- Sits between a racing quadcopter's flat underside and its battery, stops the pack from sliding, and keeps it off the screw heads.
- Datum: frame centre, x and y level.
- Above: a smooth plate, at least 41 mm across in x and y.
- Eight screw heads stand 1.65 mm out of that plate, each 5.7 mm across, at (±15.25, ±15.25) and (±15.25, ±5). A key must reach them with the pad in place.
- Below: a soft-cased battery of up to 180 g, pulled up by a strap that runs along x. The craft also lands on it.
- Wet grass, grit and sun.
- 500 a year, with no cutting dies.

Grip and weather call for solid EPDM rubber. Self-adhesive sheet needs no fastener, and at 500 a year it is cut to outline by laser, without a die.

Height over the screw heads is what protects the pack. Sheet 2 mm thick would stand 0.35 mm above them, and solid rubber gives little under a strap. A landing takes more. If the craft, about 0.3 kg without its pack, drops 1 m and stops in 10 mm, the force peaks near 2 x 0.3 x 9.81 x 1000 / 10 = 590 N. The craft seldom lands flat, so one end of the pad, a third of its 900 mm², may take it all, at 590 / 300 = 2 MPa. Rubber with a modulus of 4 MPa is stiffer as a thin sheet held on both faces, since it can bulge only at its edge. That third is about 90 mm round, so at 2 mm its shape factor would be 300 / (90 x 2) = 1.7 and its modulus in compression 4 x (1 + 2 x 0.57 x 1.7²) = 17 MPa. It would be squeezed by 12%, or 0.24 mm, and only 0.11 mm would be left for the soft pack to sag. The sheet is therefore 3 mm thick, and stands 1.35 mm above the heads. Its shape factor is 1.1 and its modulus 9.5 MPa, so such a landing squeezes it by 21%, or 0.6 mm, and leaves 0.7 mm.

The pad is 36 by 32 mm. Each head lies in a notch 7 mm wide, which leaves 0.65 mm round it for placing the pad by hand and lets the key in. The notches open to the sides, and the four at the corners to the ends as well, where their heads stand 2.1 mm past the pad. Closed holes would break out anyway, since 15.25 + 3.5 = 18.75 mm is more than the pad's half width of 18.

A solid middle 23.5 mm wide remains to carry the battery, with short tongues between the heads. The tongues' outer corners are rounded to 1 mm, so they are less easily peeled up.

The part in CadQuery (millimetres):

```python
"""Battery pad. Self-adhesive solid rubber, which grips the pack and keeps it off the screw heads."""

import cadquery as cq

STACK = 30.5  # standard flight controller pattern
BOLT_Y = 5  # the inner four heads (BOLTS) stand in line with the outer four (COLUMNS)
# 3 thick: a hard landing takes 0.6 of the 1.35 that the pad stands above the heads
BATTERY_PAD, BATTERY_PAD_T, BATTERY_PAD_R, NOTCH_W = (36, 32), 3, 1, 7
QUARTERS = [(1, 1), (-1, 1), (-1, -1), (1, -1)]
COLUMNS = [(sx * STACK / 2, sy * STACK / 2) for sx, sy in QUARTERS]
BOLTS = [(sx * STACK / 2, sy * BOLT_Y) for sx, sy in QUARTERS]

result = (
    cq.Workplane("XY")
    .box(*BATTERY_PAD, BATTERY_PAD_T, centered=(True, True, False))
    .faces(">Z")
    .workplane(origin=(0, 0, BATTERY_PAD_T))
    .pushPoints([(2 * x, y) for x, y in COLUMNS + BOLTS])
    .slot2D(STACK + NOTCH_W, NOTCH_W)
    .cutThruAll()
    .edges("|Z and (>X or <X)")
    .fillet(BATTERY_PAD_R)
)
```
